A swing arm carries the operator's panel of a saw and turns about a vertical 70 mm tube that stands in the cabinet's 15 mm roof plate. This part holds the tube's two bronze bushes, each 78 mm outside and 35 mm long, with a flange 88 mm across and 4 mm thick that rests on the end face. The arm loads the pivot with about 400 N m. It must stay where the operator leaves it, with a drag that can be set from inside the cabinet. The door frame is 57 mm from the axis, with the upper edge of its opening 55 mm below the roof's top, and up to 150 mm of height is free below the roof's top. Sixty a year.

The further apart the bushes, the lower their load. A socket 130 mm long puts their middles 95 mm apart, so 400 N m becomes 4200 N on each, or about 1.7 N/mm² on the bronze.

It is turned from S235 tube. The 90 mm outside diameter backs the 88 mm flanges fully and leaves 12 mm to the door frame. Each end is bored to 78 mm for its bush, 36 mm deep with a 1 mm lead-in, so the bush seats on its flange and not on the bottom. Between the seats the bore is 74 mm, which clears the arm's tube.

That leaves a wall of 8 mm at mid-length, enough for an M8 thread. A set screw there presses on the arm and sets its drag. It faces the door, 65 mm below the roof's top and so 10 mm below the opening's upper edge, where a key reaches it with the door open. The socket is welded into the roof with its top flush.

The part in CadQuery (millimetres):

```python
"""Arm socket. The origin is on the axis at mid-length, 65 mm below the roof's top; +x points to the door."""

import cadquery as cq

LEAD_IN = 1
SOCKET_D, SOCKET_BORE, SOCKET_L = 90, 74, 130
BUSH_D = 78
BUSH_L = 35

socket = (
    cq.Workplane("XY")
    .circle(SOCKET_D / 2)
    .circle(SOCKET_BORE / 2)
    .extrude(SOCKET_L / 2, both=True)
)

# A bush seat with its lead-in at each end
socket = (
    socket.faces(">Z").workplane(origin=(0, 0, 0)).hole(BUSH_D, BUSH_L + LEAD_IN)
    .faces("<Z").workplane(origin=(0, 0, 0)).hole(BUSH_D, BUSH_L + LEAD_IN)
    .faces("<Z or >Z").edges(cq.selectors.RadiusNthSelector(0)).chamfer(LEAD_IN)
)

# Radial hole through the +x wall
socket = socket.cut(cq.Workplane("YZ").circle(8 / 2).extrude(SOCKET_D))

result = socket
```
